Five of these sit end to end on a motor's shaft. Each carries one row of eight magnets and closes the magnetic path behind them.

- Shaft seat 70.08 mm, to be gripped by shrinking; all five share a key 20 mm wide that stands 4.5 mm above the seat
- Magnets: arcs with inside radius 51 mm, covering 40° each, 46 mm long, glued on
- Each row of magnets is turned 1° from the next, while the key runs straight
- About 0.9 T at the magnets' inner face, nearly steady as the rotor turns
- Torque 45 N m for each piece at peak; 2,000 rpm
- The magnets must run true to the shaft, with a 1 mm air gap outside them
- 10,000 a year

The field is nearly steady here, so eddy currents are small and a solid ring will do. That avoids a punching die. S355 tube is bored and turned in one chucking, which keeps the 102 mm outside true to the 70 H7 bore.

The ring is 16 mm thick. Half a magnet, about 18 mm wide at 0.9 T, sends its flux round through it: 18 × 0.9 / 16 = 1.0 T. Over the 4.9 mm deep keyway 11.1 mm is left at the middle but only 9.9 mm at the corners, and there the figure is at most 18 × 0.9 / 9.9 = 1.64 T, still short of saturation at about 2 T.

The keyway is broached 20.04 mm wide and leaves 0.4 mm above the key, so the shrink fit centres the ring and the key only holds its angle. I don't build the 1° steps into the steel. The magnets are glued at their angle instead, and all five rings are the same piece. Chamfers of 0.5 mm help each ring start on the shaft.

The part in CadQuery (millimetres):

```python
"""Rotor core."""

import cadquery as cq

SHEETS = 460
SHEET_T = 0.5
STACK_L = SHEETS * SHEET_T
CORE_OD, CORE_BORE = 102, 70
ROWS = 5
CORE_KEY = (20, 12, 220)
CORE_KEYWAY = 4.9
KEY_PLAY = 0.04  # in the hubs

ROW_L = STACK_L / ROWS

core = (
    cq.Workplane("XY")
    .circle(CORE_OD / 2)
    .circle(CORE_BORE / 2)
    .extrude(ROW_L)
    .edges("%CIRCLE")
    .chamfer(0.5)
)
keyway = cq.Workplane("XY").box(
    CORE_BORE / 2 + CORE_KEYWAY, CORE_KEY[0] + KEY_PLAY, ROW_L, centered=(False, True, False)
)

result = core.cut(keyway)
```
